When our glass lifter lies flat, its turning frame and pane hang from one nut. I need the washer between them; 150 a year.

The spindle has a 50 mm shoulder, then an M40 thread with a keyway 7 mm wide, whose floor is 16.5 mm from the axis. Your washer is clamped against the shoulder by a lock nut with a tab washer, both bearing out to 25 mm radius. On its other side, 0.6 mm beyond the shoulder, runs the bronze flange of the frame's bush: 50 mm bore, 76 mm outside.

The axial load is 6.6 kN. The frame is turned slowly by hand, in either direction, and must not drag the nut loose. The spot is greased, but rain can reach it from behind, and the running face cannot be painted.

The rubbing flange would turn a plain washer, and the washer would work the nut. So this one has a key in its bore: 6.4 mm wide, reaching in to 17 mm from the axis, which clears the keyway by 0.6 mm in width and 0.5 mm at its floor.

It is 304 stainless, because a bare face in the wet must not rust against bronze. Laser cutting makes ring and key in one cut, and tumbling takes off the burr.

The outside is 76 mm, to use the whole flange: 6,600 N over about 2,500 mm² is 2.6 MPa. The bore is 40.6 mm, so it slips over the thread. The flange presses outside the nut's 25 mm radius and bends the washer there. Taken as a strip with a 6.5 mm lever, 5 mm of thickness keeps this near 65 MPa.

The model, in FreeCAD:

```python
"""Thrust washer. Its key lies in the spindle's keyway, so the turning frame cannot drag it and the nut round."""

import FreeCAD as App
import Part
from FreeCAD import Vector

SPINDLE_THREAD = 40
WASHER_KEY = (6.4, 17)
SLEEVE = 76
THRUST_T = 5

washer = Part.makeCylinder(SLEEVE / 2, THRUST_T)
bore = Part.makeCylinder((SPINDLE_THREAD + 0.6) / 2, THRUST_T + 2, Vector(0, 0, -1))
key = Part.makeBox(WASHER_KEY[0], WASHER_KEY[0], THRUST_T, Vector(-WASHER_KEY[0] / 2, WASHER_KEY[1], 0))

result = washer.cut(bore).fuse(key).removeSplitter()
Part.show(result)
```
